A 10 mm tether with aramid strength fibres and three electric cores must hand its pull of 1,500 N to the steel sleeve at a sewer crawler's tail, without loading the cores. From the anchor's inner end (z = 0, toward the reel), the sleeve has a 21 mm bore that ends at z 20 in a shoulder with a 10.2 mm hole for the tether. A dog screw with a 2.8 mm tip enters from below at z 9 and stops 9.1 mm off the axis. The tether also twists and is pushed inward now and then, the joint lies under 10 m of sewage, and 200 are needed a year.

Aramid cannot be clamped well, but it can be splayed and potted. The anchor is therefore a socket with a cone that narrows from 17 to 10.2 mm over 16 mm, and the reel's pull wedges the resin tighter. I turn it from 303 stainless and passivate it.

Its flat end bears on the sleeve's shoulder over about 230 mm², so 1,500 N makes only 6.5 MPa. The outside is 20.95 mm, with an O-ring groove near the inner end, where 1.4 mm of wall remains over the cone.

A slot 3 wide and 4.2 long takes the dog screw. Its sides stop twist and its outer end stops push. With the anchor on its shoulder the other end is still 1.1 mm from the screw, so the small screw never sees the reel's pull.

The part in build123d (millimetres):

```python
"""Tether anchor. The tether's aramid is splayed and potted in its cone; it hands the reel's pull and the tether's twist to the sleeve."""

from math import acos, sin, tan
from build123d import *

UP = (0, 0, 1)
LEAD_IN = 0.5
GROOVE_W = 2.1
GROOVE_DEEP = 1.2
TETHER_D = 10
ANCHOR_D = 21
ANCHOR_L = 20
ANCHOR_CONE = 16
ANCHOR_MOUTH = 17
ANCHOR_SEAL = 4
ANCHOR_KEYWAY = 3
ANCHOR_KEYWAY_FROM = 6.5
ANCHOR_KEYWAY_TO = 10.7
ANCHOR_KEYWAY_FLOOR = 8.9


def cord_groove(d, at, way=1):
    """Corners of an O-ring's groove in a spigot of diameter d."""
    return [(d, at - way * GROOVE_W / 2), (d - 2 * GROOVE_DEEP, at - way * GROOVE_W / 2), (d - 2 * GROOVE_DEEP, at + way * GROOVE_W / 2), (d, at + way * GROOVE_W / 2)]


TETHER_BORE = TETHER_D + 0.2
TETHER_ANCHOR = [(ANCHOR_MOUTH, 0), (ANCHOR_D - 0.05, 0, 0.3), *cord_groove(ANCHOR_D - 0.05, ANCHOR_SEAL), (ANCHOR_D - 0.05, ANCHOR_L, LEAD_IN), (TETHER_BORE, ANCHOR_L), (TETHER_BORE, ANCHOR_CONE)]


def chamfered(section):
    """The half section as (radius, z) points, its chamfers cut."""
    points, out = [Vector(c[0] / 2, c[1]) for c in section], []
    for k, (p, corner) in enumerate(zip(points, section)):
        ends = [p + (points[j % len(points)] - p).normalized() * corner[2] for j in (k - 1, k + 1)] if len(corner) > 2 else [p]
        out += [(round(q.X, 4), round(q.Y, 4)) for q in ends]
    return out


def revolved(section):
    return Solid.revolve(Face(Wire.make_polygon([(r, 0, z) for r, z in chamfered(section)])), 360, Axis.Z)


def outline(*corners):
    """A face through corners (x, y) or (x, y, radius)."""
    points, edges, ends = [Vector(*c[:2]) for c in corners], [], []
    for k, (p, corner) in enumerate(zip(points, corners)):
        a, b = [(points[j % len(points)] - p).normalized() for j in (k - 1, k + 1)]
        radius, half = corner[2] if len(corner) > 2 else 0, acos(max(-1, min(1, a.dot(b)))) / 2
        reach = radius / tan(half)
        ends.append((p + a * reach, p + (a + b).normalized() * (radius / sin(half) - radius), p + b * reach) if radius else (p, None, p))
    for (start, middle, end), following in zip(ends, ends[1:] + ends[:1]):
        edges += [Edge.make_three_point_arc(start, middle, end)] if middle else []
        edges += [Edge.make_line(end, following[0])] if (following[0] - end).length > 1e-6 else []
    face = Face(Wire(edges))
    return face if face.normal_at().Z > 0 else -face


def oblong(x0, x1, y0, y1, radius=0):
    return outline((x0, y0, radius), (x1, y0, radius), (x1, y1, radius), (x0, y1, radius))


def prism(face, axis, start, end, mode=Mode.ADD):
    """Extrudes a face along an axis. Its two coordinates are (x, y) for "z", (x, z) for "y" and (y, z) for "x"."""
    plane, way = {"x": (Plane.YZ.offset(start), (1, 0, 0)), "y": (Plane.XZ.offset(-start), (0, 1, 0)), "z": (Plane.XY.offset(start), UP)}[axis]
    extrude(plane * face, amount=end - start, dir=way, mode=mode)


def cut(face, axis, start, end):
    prism(face, axis, start, end, Mode.SUBTRACT)


with BuildPart() as anchor:
    add(revolved(TETHER_ANCHOR))
    cut(oblong(-ANCHOR_KEYWAY / 2, ANCHOR_KEYWAY / 2, ANCHOR_KEYWAY_FROM, ANCHOR_KEYWAY_TO, ANCHOR_KEYWAY / 2), "y", -ANCHOR_D, -ANCHOR_KEYWAY_FLOOR)

result = anchor.part
```
